Four boxed units ride on an upper deck in a robot's electronics bay: a computer of 150 × 130 mm and 1.2 kg, and a router, a converter and a regulator of 76 × 64 and about 0.25 kg each. Every unit has two M4 screw holes on its middle line, 5 mm outside its longer sides. Four posts with M4 threads stand at ±76 lengthwise and ±112 across from the bay's middle; the walls are at ±122. Two screw bosses of the body shell, 12 mm across, stand 133 ahead of the middle and ±113 across, and rise past the deck. Below, a control board of 120 × 76 is centred at 0 lengthwise and -66 across, and its sockets must stay reachable from above with the deck in place. A bundle of leads also has to come up near the converter. Kerbs give shocks of 8 g. 50 decks a year.

With the units' weight at 19 N and 8 g, I take 154 N in the middle of the 224 mm between the posts. Beside the control board's window 178 mm of 3 mm sheet remain. Even with the full moment there, 154 × 224 / 4 over 267 mm³ is 32 MPa. So a flat plate of aluminium 5052 will do, laser cut and anodised, with no bends.

The control board decides the layout. A window of 120 × 80 lies over it, and the units stand round it: the computer toward the left front, the regulator in front of the window, router and converter behind. One of the computer's screws falls at the window's corner, so the window steps in by 7 mm there and leaves metal round the hole.

The unit holes are 5.4 mm, for clinch nuts, because the underside can't be reached once the deck is in. A 24 mm hole beside the converter takes an open grommet of 22 mm bore, which keeps the leads off the cut edge. The outline narrows toward both ends, where no post needs the width; in front it has to, and passes the shell's bosses with 5 mm to spare.

CAD program (CadQuery, mm):

```python
"""Rack. Its window leaves all the control board's sockets open from above."""

import cadquery as cq

CLEAR = {3: 3.4, 4: 4.5, 5: 5.5, 6: 6.6}  # clearance holes, ISO 273
RACK_T = 3
RACK_CORNER_R = 6
RACK_POSTS = [(x, y) for x in (-76, 76) for y in (-112, 112)]
RACK_PLAN = [(-152, 96), (-100, 96), (-86, 119), (112, 119), (128, 102), (146, 102)]
RACK_CABLE_HOLE = (-42, 34)
RACK_WINDOW = [(-60, -106), (60, -106), (60, -46), (53, -38), (53, -26), (-60, -26)]
COMPUTER, COMPUTER_AT = (150, 130, 50), (62, 40)
ROUTER, ROUTER_AT = (76, 64, 26), (-104, -48)
CONVERTER, CONVERTER_AT = (76, 64, 30), (-104, 48)
REGULATOR, REGULATOR_AT = (76, 64, 30), (104, -68)


def both_sides(corners):
    """Corners on the +y side, from rear to front, with their mirror images."""
    return [(x, -y) for x, y in corners] + corners[::-1]


def shifted(places, by):
    return [(x + by[0], y + by[1]) for x, y in places]


def plate(corners):
    """A plate of the rack's thickness with rounded corners."""
    return cq.Workplane("XY").polyline(corners).close().extrude(RACK_T).edges("|Z").fillet(RACK_CORNER_R)


def ears(box):
    """The two screw holes of a bought box."""
    return [(0, side * (box[1] / 2 + 5)) for side in (-1, 1)]


RACK_BOXES = [(COMPUTER, COMPUTER_AT), (ROUTER, ROUTER_AT), (CONVERTER, CONVERTER_AT), (REGULATOR, REGULATOR_AT)]
RACK_SCREWS = [p for box, place in RACK_BOXES for p in shifted(ears(box), place)]

result = (
    plate(both_sides(RACK_PLAN))
    .cut(plate(RACK_WINDOW))
    .faces(">Z")
    .workplane(origin=(0, 0, 0))
    .pushPoints(RACK_POSTS)
    .hole(CLEAR[4])
    .pushPoints(RACK_SCREWS)
    .hole(5.4)
    .pushPoints([RACK_CABLE_HOLE])
    .hole(24)
)
```
